**Crank that winds a breaker's closing spring**

- It sits on the rear end of a motor-driven shaft and stretches a tension spring by 60 mm in half a turn. The spring pulls with 2070 N when wound.
- Shaft: Ø19.95. Its end face is the datum. A Ø6 cross pin, 8 mm in front of it and square to the crank's arm, is to take the torque of up to 50 N m.
- In front, the shaft's bush ends 16.5 mm from the datum.
- Behind, the spring's coils begin at 1.5 mm, and they cross the shaft's axis when the crank points up. The spring pulls in a plane 27.5 mm behind the datum.
- The spring hangs on a pin with a Ø12.04 end, to be pressed in.
- A limit switch shows that the spring is wound. Its plunger points at the shaft, 12.75 mm in front of the datum, with its free tip at radius 40.6. It may be pressed by up to 4 mm.
- Greased, indoors; 300 a year.

The coils sweep across the shaft's end, so the crank must be overhung and end flush with the shaft. Between bush and coils there are 18 mm. I make it 16 mm thick, which leaves 0.5 mm in front and 1.5 mm behind.

The pin's hole lies at radius 30, half of the 60 mm stroke. The spring pulls 35.5 mm behind the crank's middle, and so bends it with 2070 × 35.5 = 73 N m. The arm is 28 mm wide. Across the pin's hole, 16 × 16 mm remain, and the bending stress there is about 108 MPa. C45 carries this without hardening.

The arm's round end also works the limit switch. It reaches radius 44 and would press the plunger by 3.4 mm at most, so no separate striker is needed.

A Ø40 hub surrounds the Ø20 bore, with R10 where it meets the arm. The Ø6 cross pin passes through its middle; 50 N m shears it with 88 MPa.

The crank is milled from plate and zinc plated.

The part in build123d (millimetres):

```python
"""Spring crank."""

import math
from build123d import *

WIND_R = 30
WIND_T = 16


def heading(a, b):
    return math.degrees(math.atan2(b[1] - a[1], b[0] - a[0]))


CUT = Mode.SUBTRACT


def circles(points, d, mode=CUT):
    with Locations(*points):
        Circle(d / 2, mode=mode)


def slot(a, b, w, mode=Mode.ADD):
    with Locations(((a[0] + b[0]) / 2, (a[1] + b[1]) / 2)):
        SlotCenterToCenter(math.dist(a, b), w, rotation=heading(a, b), mode=mode)


def drill(axis, d, points, reach=10):
    """Holes along an axis, reaching so far to both sides of each point."""
    with Locations(*points):
        Cylinder(d / 2, 2 * reach, rotation={"X": (0, 90, 0), "Y": (90, 0, 0), "Z": (0, 0, 0)}[axis], mode=CUT)


with BuildPart() as crank:
    with BuildSketch() as face:
        slot((0, 0), (0, -WIND_R), 28)
        Circle(20)
        fillet(face.vertices().sort_by_distance((0, -14, 0))[:2], 10)
        Circle(10, mode=CUT)
        circles([(0, -WIND_R)], 12)
    extrude(amount=WIND_T)
    drill("X", 6, [(0, 0, WIND_T / 2)], 21)

result = crank.part
```
